In the mast of a survey boat, a 12 mm cable hangs as a spring-like coil, 84 mm in mean diameter, above a keel strut that travels 1,200 mm; this part keeps the coil in line. It hangs from an aluminium plate whose underside is 1,570 mm above the strut's lid when the keel is down. It must then still reach through the lid's rubber grommet, bored 51 mm, and it slides deeper into the strut as the keel rises. The cell inside the strut is 68 mm wide there. Only the coil's sway loads it. The air is damp and salty, and weight so high in the boat is unwelcome. Ten a year.

The length follows from the keel's lowest place: 1,570 to the lid and 58 more to stay in the grommet, so 1,628. When the keel is fully up, the rod stands 1,258 deep in the strut.

A round tube of 50 fits the grommet with 0.5 all round and leaves 9 to each wall of the strut's cell. The coil's inside is 84 - 12 = 72, so the turns have 11 of room and can close and open without gripping.

I saw it from aluminium 6061-T6 tube with a wall of 2 and weld it to the plate. It weighs 302 mm² x 1,628 x 2.7 g/cm³ = 1.3 kg; a solid bar would weigh 8.6. The wall is enough, as the rod is held at the top and steadied by the grommet below. There are no holes or ledges on which the cable could catch.

CAD program (build123d, mm):

```python
"""Cord rod. z runs up from its free lower end, so the plate is at the top; STRUT_TOP and CORD_ROD[2], the rod's lower end, are heights in the boat with the keel down."""

from build123d import *

STROKE = 1200
STRUT_TOP = 2712
CAP_LID = 6
BUFFER = (50, 40)
CORD_TUBE = (130, 3, 330)
CORD_TUBE_LID = 5
CORD_ROD = (50, 2, 2660)
LID_TOP = STRUT_TOP + CAP_LID
SHELF_Z = LID_TOP + STROKE + BUFFER[1]
CORD_TOP = SHELF_Z + CORD_TUBE[2] + CORD_TUBE_LID
outside = CORD_ROD[0]
inside = CORD_ROD[0] - 2 * CORD_ROD[1]
length = CORD_TOP - CORD_TUBE_LID - CORD_ROD[2]

with BuildPart() as tube:
    with BuildSketch():
        Circle(outside / 2)
        Circle(inside / 2, mode=Mode.SUBTRACT)
    extrude(amount=length)

result = tube.part
```
